A phone serves as the face of a small humanoid robot. This part is the front of the head, which frames and protects it. The datum is the centre of the phone's front, with depth measured backward.

- Phone: 120 x 62 x 9 mm, 8 mm corners, 115 g. The screen is about 91 x 54 mm. The robot also uses the front camera. The USB socket is at mid-height in one end and the power key in the other; both must stay within reach.
- A clamping plate, 110 x 85 mm and 3 mm thick, presses the phone forward through foam. Its front lies at depth 10.4 mm, with screw holes at (±49, ±37.5).
- The rear shell meets this part at depth 12.8 mm. Its outline is 140 x 98 mm with 15 mm corners.
- The neck moves in a space 58 mm wide, from 30.5 mm below the datum downward and from depth 8.8 mm backward.

The robot is used indoors among children. 20 a year.

The face must hold the phone by its margins and leave the screen clear. A 2.2 mm front wall has a 112 x 54 mm window, and overlaps the phone by 4 mm all round. At the phone's ends, where the head's rounding cuts in, it thins to 1.2 mm.

A window only as wide as the screen, 91 mm, would cover the front camera, which on a phone with end margins of 14.5 mm lies in one of them. So the window runs 10.5 mm further at each end, and the phone may lie either way round. With the play against it, a lens in the middle of the margin sees 51° past the wall, and one only 6 mm from the phone's end 34°.

Behind the front wall, a 1.2 mm rim forms a nest with 0.5 mm of play round the phone. Four 7 mm bosses end at the clamping plate's front. Its screws enter them from behind, into pilots 9.5 mm deep, so the front stays plain.

At each end a notch, 25 mm high and 9.5 mm deep, cuts through both the head's side and the nest. A cable reaches the USB socket through one, and a pen or slim finger the power key through the other.

The outer edges are rounded at 15 mm, which suits use among children. The front edges of the two notches need their own rounding: plainly cut, the wall would run out there to a sharp 35° edge, just where fingers go in. So each notch is rounded at 0.5 mm all round its outer edge. Between window and notch this leaves a strip of front wall 6.4 mm wide, about 1.6 mm thick and 25 mm long. A finger that pulls at its middle with 30 N bends it to 34 MPa (30 x 25 / 8 = 94 N mm, on 2.7 mm³), of the 48 or so that sintered PA12 bears. I have the part sintered in PA12, with 2 mm side walls: at 20 a year it needs no mould, and the curved front needs no supports.

The model, in CadQuery:

```python
"""Head face.

The centre of the phone's front lies at x = 0, y = -54.3, z = 738.5; y runs rearward and z up.
"""

import cadquery as cq

PILOT = 2.3
PILOT_DEPTH = 9.5
BOSS_D = 7.0
LEAD_IN = 0.4
WALL = 2.0  # of all shells


def corners(u, v):
    return [(a * u, b * v) for a in (1, -1) for b in (1, -1)]


LIP_T = 1.2
PAD_T = 2.0
PAD_SQUEEZE = 0.6
HEAD_W, HEAD_H, HEAD_Z, HEAD_FRONT, HEAD_D, HEAD_R = 140.0, 98.0, 738.5, -56.5, 68.0, 15.0
HEAD_SPLIT, HEAD_REAR = HEAD_FRONT + HEAD_R, HEAD_FRONT + HEAD_D
WINDOW_W, WINDOW_H, WINDOW_R, BEZEL_T = 112.0, 54.0, 5.0, 2.2  # wider than the screen, for the front camera beside it
NOTCH_H, NOTCH_D, NOTCH_R, NOTCH_Y, NOTCH_EDGE = 25.0, 9.5, 3.0, -49.0, 0.5
NECK_W, NECK_FRONT, NECK_TOP, NECK_R = 58.0, -45.5, 708.0, 4.0
PHONE_W = 120.0
PHONE_H = 62.0
PHONE_T = 9.0
PHONE_R = 8.0
PHONE_PLAY = 0.5
PHONE_Y = HEAD_FRONT + BEZEL_T
CRADLE_Y = PHONE_Y + PHONE_T + PAD_T - PAD_SQUEEZE
FACE_SCREWS = corners(49.0, 37.5)  # from the centre of the head


def across(y):
    """The plane of x and z at y, centred on the head; it extrudes toward the front."""
    return cq.Workplane("XZ", origin=(0, y, HEAD_Z))


def rounded(w, h, r):
    """A rectangle with round corners."""
    return cq.Sketch().rect(w, h).vertices().fillet(r)


def head_form(inset):
    """The front of the head's skin, or what lies inset within it: a block with all edges rounded."""
    return (
        cq.Workplane("XY", origin=(0, HEAD_FRONT + HEAD_D / 2, HEAD_Z))
        .box(HEAD_W - 2 * inset, HEAD_D - 2 * inset, HEAD_H - 2 * inset)
        .edges()
        .fillet(HEAD_R - inset)
    )


def neck_opening():
    depth = HEAD_REAR + HEAD_R - NECK_FRONT
    return (
        cq.Workplane("XY", origin=(0, NECK_FRONT + depth / 2, NECK_TOP))
        .placeSketch(rounded(NECK_W, depth, NECK_R))
        .extrude(-HEAD_H)
    )


def make_head_face():
    w, h, r = PHONE_W + 2 * PHONE_PLAY, PHONE_H + 2 * PHONE_PLAY, PHONE_R + PHONE_PLAY
    front = across(HEAD_SPLIT).rect(2 * HEAD_W, 2 * HEAD_H).extrude(2 * HEAD_R)
    face = head_form(0).cut(head_form(WALL)).intersect(front)

    # the phone's nest
    nest = (
        across(PHONE_Y + PHONE_T)
        .placeSketch(rounded(w + 2 * LIP_T, h + 2 * LIP_T, r + LIP_T))
        .extrude(PHONE_T + LEAD_IN)
    )
    bosses = across(CRADLE_Y).pushPoints(FACE_SCREWS).circle(BOSS_D / 2).extrude(CRADLE_Y - PHONE_Y + LEAD_IN)
    face = face.union(nest).union(bosses)

    phone = across(PHONE_Y).placeSketch(rounded(w, h, r)).extrude(-HEAD_R)
    pilots = across(CRADLE_Y).pushPoints(FACE_SCREWS).circle(PILOT / 2).extrude(PILOT_DEPTH)
    window = across(PHONE_Y).placeSketch(rounded(WINDOW_W, WINDOW_H, WINDOW_R)).extrude(HEAD_R)
    notches = (
        cq.Workplane("YZ", origin=(0, NOTCH_Y, HEAD_Z))
        .placeSketch(rounded(NOTCH_D, NOTCH_H, NOTCH_R))
        .extrude(HEAD_W, both=True)
    )
    face = face.cut(phone).cut(pilots).cut(window).cut(notches)

    # from the sharp front edges it runs on round each notch
    face = (
        face.edges("|Z")
        .filter(lambda e: abs(e.Center().y - NOTCH_Y + NOTCH_D / 2) < 0.01 and abs(e.Center().x) > w / 2 + LIP_T)
        .fillet(NOTCH_EDGE)
    )
    return face.cut(neck_opening())


result = make_head_face()
```
